- Fills the round opening about a warning beacon in a dozer's fender, and carries the beacon's guard.
- Datum: the beacon's axis, at the fender's top face.
- Fender: 8 mm plate with an opening of 192 mm.
- Carrier plate directly below the fender, with four M8 threads at ±56, ±56.
- Beacon: 100 diameter, 40 high, standing on the carrier plate.
- Guard: a steel ring, 140 outside, 3 thick and 36 high, standing on this part with a cap on top.
- The guard has to come off from above for a lamp change.
- Rocks and boots strike the guard; nothing else may stand proud.
- Yearly need: 20.

This is a flat disc, laser-cut from 8 mm mild steel. At that thickness it fills the fender's opening flush, and it welds easily to the guard ring. Its diameter of 188 mm leaves a 2 mm gap all round.

The middle hole is 106 mm, so the disc lifts over the beacon with 3 mm to spare. Between that hole and the guard's inner wall lies a ring 14 mm wide, which gives room for a weld inside.

The four M8 screws are countersunk, so their heads lie level. They sit 79 mm from the axis, just outside the guard: a head reaches in to 70.2 mm and the guard ends at 70. A key reaches them from above, and disc, guard and cap come off as one. Any outside weld must be kept away from the heads.

CAD program (CadQuery, mm):

```python
"""Beacon base."""

import cadquery as cq

CLEAR = {3: 3.4, 5: 5.5, 6: 6.6, 8: 9, 10: 11, 12: 13.5, 16: 17.5, 20: 22}  # ISO 273 holes
SUNK_HEAD = {5: 11.2, 8: 17.92, 10: 22.4, 16: 30}  # ISO 10642; M16 is DIN 7991
COVER_T = 8
BEACON_BASE_D = 188
BEACON_D = 100
BEACON_SCREWS = [(x, y) for x in (-56, 56) for y in (-56, 56)]


def beacon_disc(hole):
    disc = cq.Workplane("XY").circle(BEACON_BASE_D / 2)
    if hole:
        disc = disc.circle(hole / 2)
    return (
        disc.extrude(-COVER_T)
        .pushPoints(BEACON_SCREWS)
        .cskHole(CLEAR[8], SUNK_HEAD[8], 90)
    )


def make_beacon_base():
    return beacon_disc(BEACON_D + 6)


result = make_beacon_base()
```
